In a tracked robot's hull, each of the two upright sides joins floor to deck and carries one track's wheels; 24 a year. Measured rearward from mid-length and up from the ground: 24 mm axle stubs at 0, ±245 and ±490, 135 up; the idler's four M12 screws on an 88 mm square round (−709, 235), sliding 20 mm forward and 40 back; the 140 mm drive body with eight M10 screws on a 166 circle at (709, 235); a 32 mm cable grommet at (−670, 560). The floor meets it at 90 up to ±560, belly plates rise through (±800, 130) to (±975, 230), where the end walls stand, and six 40 mm beams at −980, −20, 225, 305, 630 and 980 and a 30 mm plate from −840 to −240 finish flush with its top at 678; a 20 mm beam behind it shares the idler's 3 kN·m.

Everything on this side has to line up, so I make it one plate: 10 mm S235, laser-cut in a single setting and weldable to all its neighbours. The beam behind takes much of the bending, and 10 mm still gives the drive's M10 screws a thread one diameter long. Those eight holes are drilled and tapped after cutting.

The lower edge follows the floor and belly plates, so they weld along it without gaps. The axle holes are 24.5 mm. For the idler, two slots 13.5 mm wide each serve two screws. Their end centres are 148 mm apart, which is the 88 mm screw spacing plus 60 mm of travel. The drive's body passes a 140.5 mm hole.

Along the top, notches 41 mm wide and 40 mm deep take the four middle cross beams, the corners are cut down for the two end ones, and a notch 602 mm long and 30 mm deep takes the plate. The parts locate themselves before welding, and the deck frame ends up flat.

The part in CadQuery (millimetres):

```python
"""Hull side."""

import cadquery as cq

CLEAR = {12: 13.5}  # ISO 273 medium

REDUCER_BORE = 140
CASE_CIRCLE, CASE_COUNT = 166, 8

ARM_Z = 678
HULL_T = 10
HULL_BOTTOM = 90
HULL_TOP = 638
END_WALL_Y, BEAM, BEAM_YS = 975, 40, (-980, -20, 225, 305, 630, 980)
PLATE_FRONT = -840
PLATE_REAR = -240
PLATE_T = 30
WHEEL_Z = 135
END_WHEEL_Y = 709
END_WHEEL_Z = 235
WHEEL_YS = [245 * k for k in range(-2, 3)]
BELLY = [(560, HULL_BOTTOM), (800, 130), (END_WALL_Y, 230)]
AXLE_HOLE = 24.5
IDLER_BOLT = 44
IDLER_SLOT = 20
HULL_GLAND = (-670, 560)
GLAND_HOLE = 32


def axle_holes(side, slot, t):
    """The idler's slots give 20 mm to tension the belt and 40 to take it off."""
    front = -END_WHEEL_Y - IDLER_BOLT - IDLER_SLOT
    rear = -END_WHEEL_Y + IDLER_BOLT + 2 * IDLER_SLOT
    return (
        side.pushPoints([(y, WHEEL_Z) for y in WHEEL_YS])
        .circle(AXLE_HOLE / 2)
        .cutBlind(t)
        .pushPoints([((front + rear) / 2, END_WHEEL_Z + v) for v in (-IDLER_BOLT, IDLER_BOLT)])
        .slot2D(rear - front + slot, slot)
        .cutBlind(t)
    )


def make_hull_side():
    """Drawn flat: x runs rearward from mid-length, y up from the ground, and z through the plate. It reaches up to the deck, with notches for the cross beams and the arm plate."""
    half = [*BELLY, (END_WALL_Y, ARM_Z)]
    side = (
        cq.Workplane("XY")
        .polyline(half + [(-y, z) for y, z in reversed(half)])
        .close()
        .extrude(HULL_T)
        .pushPoints([(y, (HULL_TOP + ARM_Z) / 2) for y in BEAM_YS])
        .rect(BEAM + 1, ARM_Z - HULL_TOP)
        .cutBlind(HULL_T)
        .pushPoints([((PLATE_FRONT + PLATE_REAR) / 2, ARM_Z - PLATE_T / 2)])
        .rect(PLATE_REAR - PLATE_FRONT + 2, PLATE_T)
        .cutBlind(HULL_T)
    )
    side = axle_holes(side, CLEAR[12], HULL_T)
    return (
        side.pushPoints([HULL_GLAND])
        .circle(GLAND_HOLE / 2)
        .cutBlind(HULL_T)
        .center(END_WHEEL_Y, END_WHEEL_Z)
        .circle((REDUCER_BORE + 0.5) / 2)
        .cutBlind(HULL_T)
        .polarArray(CASE_CIRCLE / 2, 180 / CASE_COUNT, 360, CASE_COUNT)
        .circle(10 / 2)
        .cutBlind(HULL_T)
    )


result = make_hull_side()
```
